- What it does: outermost of nine nested fixed electrodes in a vacuum capacitor.
- Datum: its seat, 34.94 mm diameter, at z = 0. A 15.98 mm socket on the axis centres it.
- The next fixed cup, 42.6 mm outside with a 1.2 mm corner radius, stands on its floor. All are brazed together at 800 °C.
- A moving cup, 43.8 mm outside, comes down inside it to z = 4.3. The gap between the walls must be 0.3 mm and their overlap 8.7 mm.
- Around it is a ceramic tube with a 47 mm bore.
- 7.5 kV test across the gap; high vacuum, so no burrs, grease or trapped dirt.
- Quantity: 3,000 a year.

With 0.3 mm to the moving cup, the inside must be 44.4 mm. I make the wall 0.3 mm as well, so the outside is 45 mm and stays 1 mm clear of the ceramic. The moving rim stops at z = 4.3, and 8.7 mm of overlap puts this rim at 13 mm.

Copper this thin can't sensibly be turned, but it deep draws well. I use oxygen-free copper, which suits both vacuum and the braze. After drawing, the cup is sized for roundness, because any ovality comes straight off the gap. Then it is electropolished and vacuum cleaned, since a burr would start an arc at the test voltage.

The inner corner radius is 0.9 mm, three walls. That suits the draw and leaves a flat floor of 42.6 mm, just enough for the next cup. The 16 mm hole fits the socket with 0.02 mm of play.

The part in build123d (millimetres):

```python
"""Fixed cup 1."""

from build123d import *

CUP_GAP = 0.3
CUP_D, CUP_H, CUP_T, CUP_R = 45, 13, 0.3, 1.2
STEM_D = 16
UP = (Align.CENTER, Align.CENTER, Align.MIN)
CUT = Mode.SUBTRACT


def rod(d, low, high, mode=Mode.ADD):
    """A round along z, at each current location of the part being built."""
    with Locations((0, 0, low)):
        Cylinder(d / 2, high - low, align=UP, mode=mode)


def bore(d, low, high):
    rod(d, low, high, CUT)


def rims(part, *circles):
    """The round edges with the given (diameter, height)."""
    return [e for e in part.edges().filter_by(GeomType.CIRCLE) for d, z in circles
            if abs(2 * e.radius - d) < 1e-3 and abs(e.arc_center.Z - z) < 1e-3]


def drawn_cup(d, height, wall, corner, hole):
    with BuildPart() as p:
        rod(d, 0, height)
        bore(d - 2 * wall, wall, height)
        fillet(rims(p, (d - 2 * wall, wall)), corner - wall)
        fillet(rims(p, (d, 0)), corner)
        bore(hole, 0, wall)
    return p.part


def cup_size(n, moving):
    """Diameter and height of a set's nth cup from the outside; the rims of a set lie level."""
    return CUP_D - 2 * (CUP_T + CUP_GAP) * (2 * (n - 1) + moving), CUP_H - (n - 1) * CUP_T


n = 1

result = drawn_cup(*cup_size(n, False), CUP_T, CUP_R, STEM_D)
```
